We need the turning inner ring of a crossed roller bearing that carries a robot link. Take heights from the roller plane.

Rollers: 36 of 4.5 x 4.4 mm, alternately crossed, on a 59.6 mm circle; worst load 475 N. The outer ring's bore is 60.2 mm and has no opening, so the rollers must enter through your ring. A plug of 6.59 mm diameter then closes the way in, locked by a 2 x 10 mm spring pin parallel to the axis, 24.7 mm from it.

Front: an internal gear seats at +11.3 mm. Its spigot is 46.98 mm across and 3.5 mm long, with a 47 x 1 mm O-ring. Twenty M3 screws on a 54 mm circle hold gear and link, reaching up to 6 mm in. A seal runs on a 59 mm track behind this face.

Rear: a fixed diaphragm lies at -5.7 mm. A gear 43.58 mm across passes through at assembly.

Quantity: 4,000 a year. After hardening, only grinding is possible.

The raceway sets the material: 100Cr6, hardened through. The blank is a forged ring, turned, drilled and tapped while soft, then ground.

The ring is 16 mm wide, which reaches the gear's seat and leaves 1 mm to the diaphragm. The 45.5 mm bore passes the gear's teeth with 0.96 mm a side. At the front it opens to 47 mm for 4 mm, to take the spigot, with a groove 0.8 mm deep for the O-ring.

The M3 threads are 6 mm deep, and their drilled holes stop about 1.5 mm short of the V raceway. The 6.6 mm loading hole lies midway between two threads. It passes a roller already set at its 45 degree lean, which needs about 5.9 mm. The pin's hole is blind, 11 mm deep from the rear, and leaves 0.95 mm to the bore, so there is little room for a larger pin.

The model, in CadQuery:

```python
"""Inner ring, front up. z = 0 is its rear face; the brief's roller plane lies at z = 4.7."""

from math import radians, sqrt, tan
import cadquery as cq

EDGE = 0.3  # chamfer of outside edges
LEAD_IN = 0.5  # chamfer where a piece enters another
HOLE_EDGE = 0.15
SCREW_D = 3
SCREW_PITCH = 0.5
INNER_PCD, INNER_HOLES = 54, 20
TAP_DRILL = SCREW_D - SCREW_PITCH
THREAD_DEPTH, TAP_DRILL_DEPTH = 6, 7.5
DRILL_POINT = 118
RING_W, RING_OFFSET = 16, 1
INNER_RING_D = 59
OUTER_RING_BORE, INNER_RING_BORE = 60.2, 45.5
ROLLER_D = 4.5
RACE_R = (OUTER_RING_BORE + INNER_RING_D) / 4
RACE_AT = 5.7  # above the outer ring's rear face
RACE_V = ROLLER_D / sqrt(2)  # no play: the rollers' grade is picked for a light preload
RELIEF_W, RELIEF_DEPTH = 0.9, 0.1  # grinding relief at the root of each V
LAND_W = 12  # the inner ring's narrow bore, behind its raceway
PLUG_D = 6.6
PIN_D = 2
PIN_HOLE_DEPTH, PIN_R = 11, 24.7
GLAND_DEPTH = 0.8
GLAND_W = 1.5
SPIGOT_D = 47
INNER_RACE_AT = RACE_AT - RING_OFFSET
FIRST_THREAD_ANGLE = 180 / INNER_HOLES  # the loading hole lies between two threads


def point_length(d):
    """Length of a twist drill's point."""
    return d / 2 / tan(radians(DRILL_POINT / 2))


def raceway(z):
    """The rollers' channel: a square on its corner, relieved at the two roots."""
    section = cq.Workplane("XZ").moveTo(RACE_R, z)
    channel = section.polygon(4, 2 * RACE_V).revolve(360, (0, 0, 0), (0, 1, 0))
    relief = (
        cq.Workplane("XZ")
        .moveTo(RACE_R, z)
        .rect(2 * (RACE_V + RELIEF_DEPTH), RELIEF_W)
        .revolve(360, (0, 0, 0), (0, 1, 0))
    )
    return channel.union(relief)


def tapped_hole():
    """The room of a blind M3 thread, from z = 0 down."""
    return (
        cq.Workplane("XZ")
        .polyline([
            (0, 0),
            (0, -TAP_DRILL_DEPTH - point_length(TAP_DRILL)),
            (TAP_DRILL / 2, -TAP_DRILL_DEPTH),
            (TAP_DRILL / 2, -THREAD_DEPTH),
            (SCREW_D / 2, -THREAD_DEPTH),
            (SCREW_D / 2, -HOLE_EDGE),
            (SCREW_D / 2 + HOLE_EDGE, 0),
        ])
        .close()
        .revolve(360, (0, 0, 0), (0, 1, 0))
        .val()
    )


ring = (
    cq.Workplane("XZ")
    .polyline([
        (INNER_RING_BORE / 2 + LEAD_IN, 0),
        (INNER_RING_D / 2 - EDGE, 0),
        (INNER_RING_D / 2, EDGE),
        (INNER_RING_D / 2, RING_W - LEAD_IN),
        (INNER_RING_D / 2 - LEAD_IN, RING_W),
        # seat of the spigot, and the room of its O-ring
        (SPIGOT_D / 2 + GLAND_W, RING_W),
        (SPIGOT_D / 2 + GLAND_W, RING_W - GLAND_DEPTH),
        (SPIGOT_D / 2 + EDGE, RING_W - GLAND_DEPTH),
        (SPIGOT_D / 2, RING_W - GLAND_DEPTH - EDGE),
        (SPIGOT_D / 2, LAND_W),
        (INNER_RING_BORE / 2, LAND_W),
        (INNER_RING_BORE / 2, LEAD_IN),
    ])
    .close()
    .revolve(360, (0, 0, 0), (0, 1, 0))
)
ring = ring.cut(raceway(INNER_RACE_AT))

thread = tapped_hole()
threads = (
    cq.Workplane("XY", origin=(0, 0, RING_W))
    .polarArray(INNER_PCD / 2, FIRST_THREAD_ANGLE, 360, INNER_HOLES)
    .eachpoint(lambda loc: thread.moved(loc))
)
ring = ring.cut(threads)

# loading hole
loading_hole = cq.Workplane("YZ").moveTo(0, INNER_RACE_AT).circle(PLUG_D / 2).extrude(INNER_RING_D / 2)
pin_hole = cq.Workplane("XY").moveTo(PIN_R, 0).circle(PIN_D / 2).extrude(PIN_HOLE_DEPTH)

result = ring.cut(loading_hole).cut(pin_hole)
```
